In the leg-folding drive of a camera drone, this part is the shaft between a servo's disc horn and an 8 mm thick crank, and has to keep the link's force off the servo. It turns in a polymer bush 10.9 mm long, allowed 80 MPa and sold in bores up to 25 mm, with the crank at one end and the horn at the other; the horn has M3 threads 7 mm either side of the axis, and its own centre screw stands up from its face. The servo is mounted in rubber grommets, so it can follow the shaft as that settles in its bush. The link can push with 670 N, 17 mm outside the bush's middle, the servo stalls at 3 N m, and 60 are needed yearly.

Two long screws can clamp crank, hub and horn together. At 7 mm from the axis, their 3.4 mm holes reach out to 8.7 mm, so a 20 mm journal is about the smallest that leaves a wall, here 1.3 mm.

The bush must also stand the overhang. Direct pressure is 670 / (20 x 10.9) = 3 MPa. The tilting moment of 670 x 17 = 11.4 N m adds 6 x 11,400 / (20 x 10.9²) = 29 MPa at the ends. The sum of 32 MPa is well under 80.

I turn it from 6061-T6 bar. The journal is 19.94 mm across and 11.2 mm long, so the clamped ends leave 0.3 mm of end play. A 5.98 mm pilot, 5 mm long, centres the crank, and is turned in the same chucking as the journal so that both run true. A recess 8 mm wide and 7 mm deep makes room for the horn's screw.

The model, in CadQuery:

```python
"""Crank hub. Runs in the polymer bush and takes the link's force; the servo's horn only turns it."""

from math import radians, tan
import cadquery as cq

M3_CLEAR = 3.4
LEAD_IN = 0.3
PIN_FIT = 0.02
DISC_BOLT_R = 7
JOURNAL_D = 20
JOURNAL_PLAY = 0.06
HUB_PILOT = (6, 5)
HUB_RECESS = (8, 7)
CRANK_BUSH_L = 11
END_PLAY = 0.2
JOURNAL_L = CRANK_BUSH_L + END_PLAY


def turned(*points):
    """A turned solid from the (radius, height) points of its half section."""
    return cq.Workplane("XZ").polyline(points).close().revolve(360, (0, 0), (0, 1))


def drilled(d, depth):
    """A blind hole above z = 0 that ends in the drill's point, with its lead-in."""
    return turned((0, 0), (d / 2 + LEAD_IN, 0), (d / 2, LEAD_IN), (d / 2, depth), (0, depth + d / 2 / tan(radians(59))))


CRANK_SCREWS = [(s * DISC_BOLT_R, 0) for s in (1, -1)]
PILOT_R, JOURNAL_R = (HUB_PILOT[0] - PIN_FIT) / 2, (JOURNAL_D - JOURNAL_PLAY) / 2

hub = turned(
    (0, HUB_PILOT[1]),
    (PILOT_R - LEAD_IN, HUB_PILOT[1]),
    (PILOT_R, HUB_PILOT[1] - LEAD_IN),
    (PILOT_R, 0),
    (JOURNAL_R, 0),
    (JOURNAL_R, LEAD_IN - JOURNAL_L),
    (JOURNAL_R - LEAD_IN, -JOURNAL_L),
    (0, -JOURNAL_L),
)
hub = hub.cut(drilled(*HUB_RECESS).translate((0, 0, -JOURNAL_L)))  # room for the horn's own screw
hub = hub.copyWorkplane(cq.Workplane("XY")).pushPoints(CRANK_SCREWS).hole(M3_CLEAR)

result = hub
```
